A patient's weak thigh is kept from falling outward by a padded collar on a hinged, telescopic arm beside the seat. This part is the arm's outer half, two to a machine and 600 a year.

Measure from its pivot. There it turns on a bought bush, 16 mm bore, 18 mm outside and 25 mm long, pressed into the part, with 28 mm plastic washers against both faces. The inner half is a 20.64 mm square aluminium bar that slides in it and must not turn. One M5 screw from outside fixes the bar in any of four places, 25 mm apart, the nearest 55 mm from the pivot. The bar runs on 22 mm behind its screw. With the bar pushed fully in, the collar's block begins 150 mm from the pivot.

The thigh pushes sideways, along the pivot's axis, with 200 N, at 303 mm when the arm is fully out. The arm is in full view and often wiped.

A square bar that slides without turning suggests stock square tube: 25.4 mm with 2 mm walls leaves a 21.4 mm bore, or 0.8 mm of play in all. The outside also matches the 25 mm bush.

The tube runs from 15 mm behind the pivot to 145 mm ahead, so it stops 5 mm short of the collar's block at the shortest setting. At the longest, 37 mm of the bar is still inside.

The weak section is at the pivot, where the 18 mm hole takes most of two walls. The push makes 200 × 0.303 = 61 N·m there. With about 580 mm³ left, that is 105 MPa, well within 6061-T6, without counting any help from the bush.

Four 5.5 mm holes at 55, 80, 105 and 130 mm go through the outer wall only, since the screw threads into the bar. The tube is sawn, drilled in a jig, tumbled to take off the edges and anodised for wiping. A drilled hole comes out too wide to grip the pressed bush, so the pivot's hole is drilled small and reamed through both walls in one pass, before the tumbling; it must gauge 18 H7 once anodised.

The part in FreeCAD (millimetres):

```python
"""Reach tube."""

import FreeCAD as App
import Part
from FreeCAD import Vector

CLEAR = {3: 3.4, 4: 4.5, 5: 5.5, 6: 6.6, 8: 9, 10: 11, 12: 13}
LINK = 25.4
LINK_WALL = 2
LINK_END = 15
PIVOT_BUSH = (16, 18, 25)
REACH_TUBE = 145
REACH_HOLES = (55, 80, 105, 130)

length = REACH_TUBE + LINK_END
bore = LINK - 2 * LINK_WALL

tube = Part.makeBox(length, LINK, LINK, Vector(-LINK_END, -LINK / 2, 0))
inside = Part.makeBox(length + 2, bore, bore, Vector(-LINK_END - 1, -bore / 2, LINK_WALL))
part = tube.cut(inside)

holes = [Part.makeCylinder(PIVOT_BUSH[1] / 2, LINK + 2, Vector(0, 0, -1))]
for x in REACH_HOLES:
    holes.append(Part.makeCylinder(CLEAR[5] / 2, LINK_WALL + 2, Vector(x, 0, LINK - LINK_WALL - 1)))
part = part.cut(holes)

result = part
Part.show(result)
```
